This arm carries the free end of a gimbal's camera cradle and screws to the yoke; 6,000 a year. From the pitch axis (y rearward, z up) and the gimbal's centreline (x outward), a 5 x 9 x 3 bearing sits at x = 13.7 to 16.7 with a 0.35 mm wave washer outside it, and the cradle's face turns at x = 13.5, with a forward-centred 270° pocket, 2.6 deep, radii 4.95 to 8.9 but at rest no farther back than y = 5.45, 6° draft, where the arm must stop it at ±125° against 0.26 N m. Two yoke ears at z = ±1.5 to ±4.6, widening to ±4.85 behind y = 13.7, have noses at y = 11.3, outer faces at x = 17.8 and M1.6 threads at y = 13, z = ±3, and the yoke's body starts at y = 15.25, with a 0.8 mm fillet where it meets the yoke's inner wall at x = 16.25; two leads of 1.05 mm and one of 0.7 mm leave the bearing, twist ±120° and run out between the ears under a 1 mm cover at x = 18.9, hollowed 0.6 mm over them, and weight is welcome against a motor opposite.

Since weight helps here, the drum round the bearing is cast solid in A380 instead of being cored out. The casting is drawn along the pitch axis. The arm's end face, the drum's wall under the arm, the cover's recess and the leads' channel lie along the draw and would drag in the die if they had no draft, so each has 1°. Over the 2.55 mm outside its rounded corner the end face loses 0.045 mm, and its gap to the yoke's body grows from 0.05 to 0.095 mm. The drum's wall gains 0.043 mm toward the arm and stays 1.16 mm from the ears' noses. Recess and channel widen outward, by 0.025 mm a side at most.

The bearing's 9.02 mm seat is open toward the cradle and ends at a 0.7 mm lip. The outer ring slides in it, so the wave washer can preload the axis. The pocket for the ears is milled in the same set-up, with 0.01 mm of play a side, which keeps the bearing in line with the yoke. The countersinks lie 0.04 mm ahead of the threads, so tightening draws the arm against the ears' noses.

A lug between radii 5.6 and 7.5 mm, 20° wide, runs in the cradle's pocket and meets its ends at ±125°. It takes 0.26 N m / 6.55 mm = 40 N, and its sides have the pocket's 6° so that they meet flat.

Outside the lip, a round room of 8.7 mm radius and 1.15 mm depth lets the leads twist. With the cover's hollow they have 1.75 mm.

The part in CadQuery (millimetres):

```python
"""Idler arm."""

from math import radians, tan
import cadquery as cq

DRAFT = 2  # degrees; the arm narrows rearward by it, in line with the yoke's
DIE_DRAFT = 1  # on the walls along the die's draw
WALL = 1.1
SEAM = 0.1  # round covers and plates
M16 = 1.6
CLEAR_D = {M16: 1.7}
ARM_HEAD_D = 3.5  # to the cone's sharp edge
BEARING_OD = 9
BEARING_B = 3
SEAT_PLAY = 0.02
LIP_D = 7.6
WAVE_H = 0.35
BORE_CHAMFER = 0.2
IDLER_X = 13.7
PITCH_LUG_R, PITCH_LUG_H, PITCH_LUG_ANGLE = (5.6, 7.5), 2.2, 20  # on the idler drum; its flanks meet the radial ends of the cheek's pocket
POCKET_DRAFT = 6
BOX_H = 19.8
DRUM_R, RIM_R, SIDE_X = 10.1, 9.75, 19.9
IDLER_DRUM_X = 13.9
ARM_IN_X = 16.35
ARM_H = 6.45  # half the arms' height, carried forward to the pitch axis
ARM_BLEND = 4
UNDER_ARM = 95
ELBOW_IN_Y = 13.7
ARM_SEAM_Y = 15.2  # the idler arm comes off here, so that the cradle goes in
SIDE_BEVEL = 0.2
EAR_X, EAR_FRONT, EAR_Z = (15.4, 17.8), 11.3, (1.5, 4.6)  # ears for the idler arm
EAR_ROOT_Z = 4.85
EAR_FIT_Y, EAR_PLAY, EAR_CORNER, EAR_RUN_OUT = 13.7, 0.01, 1.1, 0.8  # their flanks are milled this far back, to fit the arm's pocket
ARM_WEB_Z = 1.2  # the arm's inner wall runs on between the ears
ARM_SCREW_Y, ARM_SCREW_Z, ARM_DRAW = 13, 3, 0.04  # the countersinks lie off the threads, and draw the arm against the ears' noses
COVER_T = 1
COVER_R, COVER_REAR, COVER_RIM = 9.05, 15.05, 0.75
IDLER_CHEEK_X = 13.5
IDLER_LIP_T, IDLER_ROOM_R = 0.7, 8.7
IDLER_LIP_X = IDLER_X + BEARING_B + WAVE_H


def across_x(x):
    """The workplane at x: its x is the product's y, its y the product's z."""
    return cq.Workplane("YZ", origin=(x, 0, 0))


def lean(height, angle=DRAFT):
    return height * tan(radians(angle))


def arm_half(y):
    """Half the height of the yoke's arms at y."""
    return ARM_H - lean(y)


def both_ways(points):
    """A closed outline from its upper half."""
    return [*points, *[(x, -y) for x, y in reversed(points)], points[0]]


def turned(profile):
    """A body of revolution about the x axis, from (radius, x) corners."""
    return cq.Workplane("XY").polyline([(x, -r) for r, x in profile]).close().revolve(360, (0, 0, 0), (1, 0, 0))


def wedge(length, angle):
    """The corners of a sector's flanks, from the axis to x = length."""
    half = abs(length) * tan(radians(angle / 2))
    return [(0, 0), (length, -half), (length, half)]


def countersink(d, depth, head_d):
    """The seat and clearance hole of a screw whose head lies flush at x = 0."""
    head, hole = head_d / 2, CLEAR_D[d] / 2
    return turned([(0, 0), (head, 0), (hole, hole - head), (hole, -depth), (0, -depth)])


def bearing_bore(mouth, lip, end):
    """A bearing seat along x: from its mouth to a lip, and on through the lip to the end."""
    seat = (BEARING_OD + SEAT_PLAY) / 2
    return turned([(0, mouth), (seat + BORE_CHAMFER, mouth), (seat, mouth + BORE_CHAMFER), (seat, lip), (LIP_D / 2, lip), (LIP_D / 2, end), (0, end)])


def pitch_lug():
    """Stands on the idler drum, before the axis, with the draft of the pocket's ends that it meets."""
    inner, outer = PITCH_LUG_R
    flanks = wedge(-outer - 1, PITCH_LUG_ANGLE)
    section = (
        cq.Sketch()
        .polygon([flanks[0], flanks[2], flanks[1], flanks[0]])
        .circle(outer, mode="i")
        .circle(inner, mode="s")
        .reset()
        .vertices()
        .fillet(0.3)
        .reset()
    )
    nose = across_x(IDLER_CHEEK_X).placeSketch(section).extrude(IDLER_DRUM_X - IDLER_CHEEK_X - PITCH_LUG_H, taper=POCKET_DRAFT)
    root = across_x(IDLER_CHEEK_X).placeSketch(section).extrude(IDLER_DRUM_X - IDLER_CHEEK_X, taper=-POCKET_DRAFT)
    return nose.union(root)


def keyhole(radius, rim, rear, blend, corner=0.0):
    """A drum's circle with its arm, the arm's edges set in by rim."""
    outline = (
        cq.Sketch()
        .circle(radius)
        .polygon(both_ways([(rear, arm_half(rear) - rim), (0, ARM_H - rim)]))
        .clean()
        .reset()
        .vertices(cq.selectors.BoxSelector((1, -radius, -1), (radius, radius, 1)))
        .fillet(blend)
        .reset()
    )
    if corner:
        outline = outline.vertices(">X").fillet(corner).reset()
    return outline


def cover_outline(play=0.0):
    return keyhole(COVER_R + play, COVER_RIM - play, COVER_REAR + play, ARM_BLEND + COVER_RIM - play, 1 + play)


def side_arm(drum_x, rear, draft):
    """One drum with the straight part of its arm."""
    inner = DRUM_R - (DRUM_R - RIM_R) * (ARM_IN_X - drum_x) / (SIDE_X - drum_x)
    ends = ((ARM_IN_X, inner, -lean(SIDE_X - ARM_IN_X, draft)), (SIDE_X - SIDE_BEVEL, RIM_R, 0), (SIDE_X, RIM_R - SIDE_BEVEL, SIDE_BEVEL))
    arm = (
        cq.Workplane("YZ")
        .placeSketch(*[keyhole(r, rim, rear, ARM_BLEND).moved(cq.Location(cq.Vector(0, 0, x))) for x, r, rim in ends])
        .loft(ruled=True)
    )
    drum = turned([(0, drum_x), (DRUM_R, drum_x), (inner, ARM_IN_X), (0, ARM_IN_X)])
    # under the arm the drum widens toward it, so that it leaves the inner die half
    under = turned([(0, drum_x), (DRUM_R, drum_x), (DRUM_R + lean(ARM_IN_X - drum_x, DIE_DRAFT), ARM_IN_X), (0, ARM_IN_X)]).intersect(
        across_x(drum_x).polyline(wedge(DRUM_R + 1, UNDER_ARM)).close().extrude(ARM_IN_X - drum_x, taper=DIE_DRAFT)
    )
    return arm.union(drum).union(under)


def cover_recess():
    """It has the cover's play at its floor, and widens toward its mouth."""
    return across_x(SIDE_X).placeSketch(cover_outline(SEAM + lean(COVER_T, DIE_DRAFT))).extrude(-COVER_T, taper=DIE_DRAFT)


def arm_end():
    """Trims the arm's end: the inner rear corner is round, and the face outside it has draft."""
    return (
        cq.Workplane("XY")
        .moveTo(ARM_IN_X - 1, ARM_SEAM_Y - 1)
        .lineTo(ARM_IN_X, ARM_SEAM_Y - 1)
        .threePointArc((ARM_IN_X + 1 - 0.5**0.5, ARM_SEAM_Y - 1 + 0.5**0.5), (ARM_IN_X + 1, ARM_SEAM_Y))
        .lineTo(SIDE_X + 1, ARM_SEAM_Y - lean(SIDE_X - ARM_IN_X, DIE_DRAFT))
        .lineTo(SIDE_X + 1, ARM_SEAM_Y + 1)
        .lineTo(ARM_IN_X - 1, ARM_SEAM_Y + 1)
        .close()
        .extrude(BOX_H / 2, both=True)
    )


def idler_arm_room():
    """What the outer die half forms in the idler arm: cover recess, and the flat room in which the leads twist.

    The drum under it is cast solid: it weighs against the pitch motor, and balances the roll axis to 0.1 mN m"""
    mouth, floor = SIDE_X - COVER_T, IDLER_LIP_X + IDLER_LIP_T
    room = turned([(0, mouth), (IDLER_ROOM_R, mouth), (IDLER_ROOM_R - lean(mouth - floor, 4), floor), (0, floor)])
    channel = (
        across_x(mouth)
        .moveTo(IDLER_ROOM_R - 1 + ARM_SEAM_Y / 2, 0)
        .rect(ARM_SEAM_Y, 2 * (EAR_Z[0] + lean(mouth - ARM_IN_X - WALL, DIE_DRAFT)))
        .extrude(ARM_IN_X + WALL - mouth, taper=DIE_DRAFT)
    )
    rear = (
        across_x(SIDE_X)
        .moveTo(COVER_REAR, 0)
        .rect(1, 2 * (arm_half(COVER_REAR) - COVER_RIM - 0.3 + lean(COVER_T, DIE_DRAFT)))
        .extrude(-COVER_T, taper=DIE_DRAFT)
    )
    return room.union(channel).union(cover_recess()).union(rear)


def ear_pocket():
    """The pocket in the idler arm's inner face that fits the yoke's ears; it is milled with the bearing's seat."""
    fit, wide = EAR_Z[1] + EAR_PLAY, EAR_ROOT_Z + SEAM
    wall = [(ARM_SEAM_Y + 1.5, wide), (EAR_FIT_Y - 0.2 + EAR_RUN_OUT, wide), (EAR_FIT_Y - 0.2, fit), (EAR_FRONT, fit)]
    web = [(EAR_FRONT, ARM_WEB_Z), (ELBOW_IN_Y - 0.2, ARM_WEB_Z)]
    outline = cq.Sketch().polygon(both_ways(wall + web)).reset().vertices("<X").fillet(EAR_CORNER).reset()
    return across_x(EAR_X[1]).placeSketch(outline).extrude(ARM_IN_X - EAR_X[1] - 0.5)


def make_idler_arm():
    arm = (
        side_arm(IDLER_DRUM_X, ARM_SEAM_Y + SEAM, DIE_DRAFT)
        .cut(arm_end())
        .union(pitch_lug())
        .cut(idler_arm_room())
        .cut(ear_pocket())
        .cut(bearing_bore(IDLER_DRUM_X, IDLER_LIP_X, SIDE_X))
    )
    for up in (1, -1):
        arm = arm.cut(countersink(M16, 2, ARM_HEAD_D).translate((SIDE_X - COVER_T, ARM_SCREW_Y - ARM_DRAW, up * ARM_SCREW_Z)))
    return arm


result = make_idler_arm()
```
